Design the mouth of a crane's outrigger cylinder: the piece that joins the barrel to the screwed gland. Distances run from the barrel's end, outward.

- Barrel: 80 mm bore, 100 mm outside.
- Gland: thread M90 × 2, reaching from 57 to 85 mm; flange seated at 90 mm. Its O-ring lies at 41 to 47 mm and seals on an 86 mm bore.
- The piston and its seal pass through the mouth on assembly.
- A 12 mm pipe brings oil in at 22 mm.
- Pressure 320 bar. At full stroke the piston pushes on the gland with 161 kN.
- Two a crane, 400 cranes a year; wet and salty.

An M90 thread with its 91 mm relief would leave 4.5 mm of the barrel's wall, so the thread needs a thicker piece of its own. I turn it from S355 hollow bar, 120 mm outside, and weld it on before any seal goes in.

A socket 12 mm deep and 100.1 mm wide slips over the barrel and centres it. Past the 2 mm chamfer there is room for a fillet with 8 mm legs. Its throat bears 161 kN / (π × 100 × 5.7) = 90 MPa.

From the mouth inward come the thread, a relief 5 mm wide, and a short cone that leads the O-ring into the 86 mm seat. A second cone, 8 mm long, narrows from 86 to 80 mm and closes the piston's seal gently into the barrel. At 320 bar the seat's wall bears about 100 MPa. The 12 mm cross hole lets the pipe be welded straight in.

CAD program (OpenSCAD, mm):

```openscad
// Leg collar. The threaded mouth, socketed over the barrel for a fillet weld.

$fn = 180;

BORE = 80;
OD = 100;
COLLAR = 120;
THREAD = 90;
COLLAR_L = 90;
GLAND_THREAD_AT = 55;
RELIEF = 5;
SOCKET = 12;
SEAT_STEP = 4;
LEAD_IN = 8;
PORT_AT = 22;
PORT_L = 20;
PIPE_D = 12;

eps = 0.1;

// Half the section of a turned piece from (diameter, z).
module section(points) {
    polygon([for (p = points) [p[0] / 2, p[1]]]);
}

// From the mouth inward: the thread and its relief, a cone that leads in the
// gland's O-ring, and one for the piston's seal.
function gland_seat() =
    let (seat = THREAD - SEAT_STEP)
    [
        [THREAD, COLLAR_L],
        [THREAD, GLAND_THREAD_AT + RELIEF],
        [THREAD + 1, GLAND_THREAD_AT + RELIEF],
        [THREAD + 1, GLAND_THREAD_AT],
        [seat + 1.8, GLAND_THREAD_AT],
        [seat, GLAND_THREAD_AT - 3],
        [seat, 2 + LEAD_IN],
        [BORE, 2],
    ];

outside = [
    [COLLAR - 2 * 2, -SOCKET],
    [COLLAR, -SOCKET + 2],
    [COLLAR, COLLAR_L - 1.5],
    [COLLAR - 2 * 1.5, COLLAR_L],
];

module collar() {
    rotate_extrude()
        section(concat(
            [[OD + 0.1, -SOCKET]],
            outside,
            gland_seat(),
            [[BORE, 0], [OD + 0.1, 0]]
        ));
}

// A hole from +x through the wall
module port() {
    translate([COLLAR / 2 + eps, 0, PORT_AT])
        rotate([0, -90, 0])
            cylinder(d = PIPE_D, h = PORT_L + eps);
}

difference() {
    collar();
    port();
}
```
